We need the top cover of a countertop cooking machine, 800 a year. Datum: middle of the front edge, on the top face; x right, y to the rear.

- Four walls end 23.2 mm below the top face. The cover, 410 × 530 mm outside, closes down onto the side and rear walls, flush outside. The front wall leans back by 10°, and its top stands 20.9 mm behind the cover's front edge.
- A plate of 406 × 526 mm lies inside, its upper face 21.2 mm down; its edge must not show.
- A fixed ring, 399 mm outside, stands in an opening centred at x 0, y 205.
- Six 10 mm posts meet the underside at x ±180, y 60, 340 and 490.
- A hinge column stands on top. Its M6 screws pass at x ±52, y 481 and 511, and its cable needs a 20 mm hole at x 0, y 496. A steel channel underneath takes the column's bending.

The cover itself sees hands, hot oil, steam and daily wiping.

The opening decides the shape. It leaves only (410 − 399)/2 = 5.5 mm of top at the front and at both sides, and a flat sheet would be limp there. So all four edges are folded down into lips 23.2 mm deep. They stiffen those strips, come down to the height of the wall tops and hide the inner plate's edge.

With the column's bending in the channel, 1.2 mm stainless 304 is enough, and it stands oil and wiping. At 800 a year I laser cut the blank and fold it on the brake; a drawing die for this size would not pay. The inside bend radius is one thickness. The four corners are welded shut and ground, so no dirt lodges in them.

The column's screws get 6.6 mm holes. The posts are welded on and need none. The lips' free edges are broken by 0.2 mm for the hands that lift the machine.

The model, in CadQuery:

```python
"""Deck. The four corners are welded shut and ground; drawn as folded. x and y are the brief's; z is 0 on the counter, 178 below the top face."""

from math import hypot
import cadquery as cq


def grid(xs, ys):
    return [(x, y) for y in ys for x in xs]


CLEAR = {3: 3.4, 4: 4.5, 5: 5.5, 6: 6.6}
WIDTH = 410
DEPTH = 530
DECK_Z = 178
HALF = WIDTH / 2
SKIN = 1.2
HOB_T = 2
EDGE_BREAK = 0.2  # brushed off the cut edges that hands meet
POST_H = 20
HOB_Z = DECK_Z - SKIN - POST_H
WALL_TOP = HOB_Z - HOB_T
WOK_Y, DECK_HOLE = 205, 399
COLUMN_SCREWS, CABLE_HOLE = grid((-52, 52), (481, 511)), ((0, 496), 20)
UP = (True, True, False)

bend = 2 * SKIN
notch = bend + 0.6  # the square left open at each corner of the top
lip = DECK_Z - notch - WALL_TOP
middle = (0, DEPTH / 2, WALL_TOP)


def channel(width, length):
    """A sheet folded down along both sides, with an inside radius of one thickness."""
    height = DECK_Z - WALL_TOP
    outside = cq.Workplane("XY", origin=middle).box(width, length, height, centered=UP).edges("|Y and >Z").fillet(bend)
    inside = (
        cq.Workplane("XY", origin=middle)
        .box(width - 2 * SKIN, length, height - SKIN, centered=UP)
        .edges("|Y and >Z")
        .fillet(SKIN)
    )
    return outside.cut(inside)


def is_brushed(edge):
    """The edges along both faces of the sheet, but not the fold lines, the edges across its thickness or those inside the upright seams."""
    if any(abs(edge.Length() - length) < 0.01 for length in (SKIN, WIDTH - 2 * notch, DEPTH - 2 * notch)):
        return False
    seams = grid((SKIN - HALF, HALF - SKIN), (SKIN, DEPTH - SKIN))
    center = edge.Center()
    return all(hypot(center.x - x, center.y - y) > SKIN / 2 for x, y in seams)


sides = channel(WIDTH, DEPTH - 2 * notch)
ends = channel(DEPTH, WIDTH - 2 * notch).rotate((0, DEPTH / 2, 0), (0, DEPTH / 2, 1), 90)
end_lips = cq.Workplane("XY", origin=middle).rarray(1, DEPTH - SKIN, 1, 2).box(WIDTH, SKIN, lip, centered=UP)
side_lips = (
    cq.Workplane("XY", origin=middle)
    .rarray(WIDTH - SKIN, 1, 2, 1)
    .box(SKIN, DEPTH - 2 * (SKIN + 0.2), lip, centered=UP)
)

deck = sides.union(ends).union(end_lips).union(side_lips)
deck = deck.edges().filter(is_brushed).chamfer(EDGE_BREAK)
deck = (
    deck.copyWorkplane(cq.Workplane("XY", origin=(0, 0, DECK_Z)))
    .pushPoints([(0, WOK_Y)])
    .hole(DECK_HOLE)
    .pushPoints(COLUMN_SCREWS)
    .hole(CLEAR[6])
    .pushPoints([CABLE_HOLE[0]])
    .hole(CABLE_HOLE[1])
)

result = deck
```
